Each pole of a 100 A breaker has an arm that carries the moving contact on a rotating crossbar. (Y, Z) are in mm from the crossbar's axis, with the tips just touching; Z points away from the fixed contact.

- Pivot: a 3 mm pin at (3.5, -9), which turns in the crossbar. The arm's slot there is at least 5.2 mm wide.
- Spring: 5 mm across, pressing at (10.5, -5.2) toward the fixed contact.
- Stop: the slot's roof, at Z -5 from Y -4.4 to 1.5. The spring holds the arm's heel up against it until the tips touch.
- Tip: 5 x 8 x 1.5 mm, centred at Y 36, its face at Z -5.5. Contact force 7.8 N.
- Braid end: 5.5 mm long, on a face that falls at 45° from (-5.2, -6.7).
- Fixed bar: curves round (32, -11.5) at a radius of 4.5. With the crossbar turned 28.6° open, keep 10 mm of air to it.
- Current: 100 A continuously.
- Volume: 160,000 a year.

All the interfaces lie in one plane, so the arm is a flat profile, blanked at one stroke from 5 mm copper strip. The pin's hole is drilled and reamed to 2.97 mm for a press fit, because a 3 mm punch through 5 mm of copper leaves a rough, tapered hole.

The smallest section is beside the pin's hole, about 4.6 x 5 = 23 mm², and carries 100 / 23 = 4.3 A/mm². Bending is slight: 7.8 N x 22.7 mm = 177 N mm at the outer edge of the spring's seat, or 7 MPa. The seat is sunk 0.9 mm, so the spring can't walk along the arm; the slot's walls hold it sideways.

From the pivot the underside rises toward the head. Open, the arm then stays more than 11 mm from the fixed bar; a straight underside would come within about 8 mm. The head is 6 mm deep and backs the whole tip. The tail is cut at 45° to give the braid a flat face.

The model, in build123d:

```python
"""Contact arm."""

from build123d import *

PRESS = 0.03  # the reamed hole is this much under the pin that is pressed into it
FLOOR = 3
BAR_T = 2.5
BAR_BEND = 2
LOOP_TOP = FLOOR + 2 * BAR_T + 2 * BAR_BEND
TIP_Y = 28
TIP_L = 8
TIP_T = 1.5
CROSSBAR_AT = (-8, 19)
ARM_T = 5
ARM_PIN = (3.5, -9)
MOVING_TIP_AT = (TIP_Y - CROSSBAR_AT[0], LOOP_TOP + TIP_T - CROSSBAR_AT[1])
ARM_HEEL = (-4.2, -5)
ARM_TAIL = (-5.2, -6.7)
ARM_HEAD = 6
ARM_BELLY = [(1.1, -13, 3), (8, -13, 6), (17, -9.7, 10), (25, -8.7, 6), (30.5, MOVING_TIP_AT[1] + TIP_T, 2)]  # open, it is 11.8 from the fixed bar's curve
ARM_BACK = [(13.3, -4.3), (22.5, -3), (28, MOVING_TIP_AT[1] + TIP_T + ARM_HEAD)]
CONTACT_SPRING_AT = (10.5, -5.2)
PIN_D = 3


def discs(d, *places):
    with BuildSketch() as sketch:
        with Locations(*(places or [(0, 0)])):
            Circle(d / 2)
    return sketch.sketch


def outline(points, r=0):
    """A polygon with corners of radius r; a third number gives a corner a radius of its own."""
    if sum(a[0] * b[1] - a[1] * b[0] for a, b in zip(points, [*points[1:], points[0]])) < 0:
        points = points[::-1]
    with BuildSketch() as sketch:
        Polygon(*[p[:2] for p in points], align=None)
        for p in points:
            if radius := p[2] if len(p) > 2 else r:
                fillet(sketch.vertices().sort_by_distance((p[0], p[1], 0))[0], radius)
    return sketch.sketch


def across(sketch, width, x=0, mode=Mode.ADD):
    """Extrudes a side view, drawn as (Y, Z), over a width about x."""
    extrude(Plane.YZ.offset(x - width / 2) * sketch, width, dir=(1, 0, 0), mode=mode)


end, (seat_y, seat_z), (lip, neck, crown) = MOVING_TIP_AT[0] + TIP_L / 2, CONTACT_SPRING_AT, ARM_BACK
heel_y, heel_z = ARM_HEEL
with BuildPart() as arm:
    seat = [lip, (lip[0], seat_z), (2 * seat_y - lip[0], seat_z), (2 * seat_y - lip[0], lip[1])]
    edge = [ARM_HEEL, ARM_TAIL, *ARM_BELLY, (end, ARM_BELLY[-1][1]), (end, crown[1], 3), (*crown, 4), neck, *seat,
            (ARM_PIN[0], heel_z - 0.4), (heel_y + 2.4, heel_z - 0.4), (heel_y + 1.6, heel_z)]
    across(outline(edge) - discs(PIN_D - PRESS, ARM_PIN), ARM_T)

result = arm.part
```
